On top of a book press, one nut keeps the handle from lifting off its square drive. It only clamps; the square takes the turning load. Measure from the washer it sits on, whose flat top is 23 mm across with a 13 mm hole. An M12 × 1.75 thread, starting 3 mm below that face, stands 13.5 mm above it. An ordinary spanner should fit, since users take the handle off to move the press. This is the highest and most visible piece of hardware on the product, it is used indoors, and hands brush over it. We need 1,000 a year.

The nut wants to look finished from above and still take a common spanner. I use hexagon brass bar, C360, 19 mm across flats, which is a stock size. Its corners measure about 22 mm and stay inside the washer's 23 mm top.

It is 12 mm high, a full diameter of M12 thread, which is ample for clamping a handle. The thread goes right through. That is easier to tap than a blind cap, and the screw's end stands 1.5 mm proud in the middle of the dome.

The dome starts 8 mm up at the corners and rounds them off, so a hand passing over meets no sharp corner. The lower corners are chamfered to keep them from scoring the washer. Each nut is domed, drilled, tapped and parted from the bar, then tumbled and polished.

The model, in FreeCAD:

```python
"""Handle nut."""

import math

import FreeCAD as App
import Part
from FreeCAD import Vector

TOP_D = 12
CAP_AF, CAP_H, CAP_DOME = 19, 12, [(11, 8), (9.5, 10.3), (7, 12)]  # radius, height

corner_r = CAP_AF / 2 / math.cos(math.pi / 6)
corners = [
    Vector(corner_r * math.cos(math.radians(a)), corner_r * math.sin(math.radians(a)), 0)
    for a in range(0, 360, 60)
]
hexagon = Part.Face(Part.makePolygon(corners + corners[:1])).extrude(Vector(0, 0, CAP_H))

dome = [Vector(r, 0, z) for r, z in CAP_DOME]
outline = Part.makePolygon([
    dome[2],
    Vector(0, 0, CAP_H),
    Vector(0, 0, 0),
    Vector(CAP_AF / 2 - 0.5, 0, 0),
    Vector(CAP_DOME[0][0], 0, 1),
    dome[0],
])
profile = Part.Wire([Part.Arc(*dome).toShape()] + outline.Edges)

nut = Part.Face(profile).revolve(Vector(0, 0, 0), Vector(0, 0, 1), 360)
nut = nut.common(hexagon)
nut = nut.cut(Part.makeCylinder(TOP_D / 2, CAP_H + 2, Vector(0, 0, -1)))

result = nut
Part.show(result)
```
